A rotary table's journal turns in a bronze bush whose bore tapers 1:10, wider at the top, and the height of the bush sets the running play, 0.06 mm on diameter. This piece fixes that height. The bush has a spigot of 320 mm and a flange of 394 mm diameter, 16 mm thick, which sits in a recess of 396 mm diameter and 18 mm depth; the flange should finish level with the recess's rim. Six M8 screws on a 358 mm circle, the first at 30 degrees, clamp the flange down. Oil is always present. Production needs 60 yearly, and fitters must be able to change the play later.

The recess is 18 mm deep and the flange 16 mm thick, so the nominal thickness is 2 mm. The taper makes adjustment gentle: a shim 0.1 mm thicker lifts the bush by 0.1 mm and takes 0.01 mm off the play. A fitter can therefore correct wear with ordinary sheet thicknesses.

It is a flat, closed ring of DC01 sheet cut by laser. Steel doesn't creep under the screws as a soft packing would, and the oil keeps it from rusting.

The outside is 394 mm, the same as the flange, so the flange is supported right to its edge. The 322 mm hole leaves 1 mm all round the spigot, because the bush must be centred by its own fit and not by the shim. Six 9 mm holes pass the screws, so the clamping force goes straight through the ring.

The model, in build123d:

```python
"""Table shim."""

from math import cos, radians, sin
from build123d import *

PX, PY, PZ = Vector(1, 0, 0), Vector(0, 1, 0), Vector(0, 0, 1)
CUT = Mode.SUBTRACT
TABLE_BUSH = (320, 130)
BUSH_FLANGE = (394, 16)
TABLE_SHIM = 2
CLEARANCE = {5: 5.5, 6: 6.6, 8: 9, 10: 11, 12: 13.5, 16: 17.5, 20: 22, 24: 26}


def polar(r, angle):
    return r * cos(radians(angle)), r * sin(radians(angle))


def ring(d, count, start=45):
    return [polar(d / 2, start + 360 * k / count) for k in range(count)]


TABLE_BUSH_HOLES = ring(358, 6, 30)


def across(axis, at):
    """The sketch plane square to an axis. Its coordinates are the other two of x, y, z, in that order."""
    return {"x": Plane.YZ.offset(at), "y": Plane.XZ.offset(-at), "z": Plane.XY.offset(at)}[axis]


def pull(sketch, axis, span, mode):
    way = {"x": PX, "y": PY, "z": PZ}[axis]
    add(extrude(sketch, max(span) - min(span), dir=way, mode=Mode.PRIVATE), mode=mode)


def boss(axis, spots, d, span, mode=Mode.ADD):
    """Round bosses at one centre or a list of them."""
    with BuildSketch(across(axis, min(span))) as section:
        with Locations(*(spots if isinstance(spots, list) else [spots])):
            Circle(d / 2)
    pull(section.sketch, axis, span, mode)


def bore(axis, spots, d, span):
    boss(axis, spots, d, span, CUT)


def revolved(profile, mode=Mode.ADD):
    """A profile of (radius, z) turned about z."""
    with BuildSketch(Plane.XZ) as section:
        Polygon(*profile, align=None)
    add(revolve(section.sketch, Axis.Z, mode=Mode.PRIVATE), mode=mode)


def turned(start, *steps, hole=0, edge=1, mouth=0):
    """A stepped round along z from start; each step is (diameter, the z where it ends). Both ends are chamfered: edge outside, mouth in the hole."""
    outside, z = [], start
    for d, to in steps:
        outside += [(d / 2, z), (d / 2, to)]
        z = to
    if edge:
        (r0, z0), (r1, z1) = outside[0], outside[-1]
        outside = [(r0 - edge, z0), (r0, z0 + edge), *outside[1:-1], (r1, z1 - edge), (r1 - edge, z1)]
    inside = [(hole / 2, z - mouth), (hole / 2, start + mouth)] if mouth else []
    revolved([(hole / 2 + mouth, start), *outside, (hole / 2 + mouth, z), *inside])


with BuildPart() as shim:
    turned(0, (BUSH_FLANGE[0], TABLE_SHIM), hole=TABLE_BUSH[0] + 2, edge=0)
    bore("z", TABLE_BUSH_HOLES, CLEARANCE[8], (0, TABLE_SHIM))

result = shim.part
```
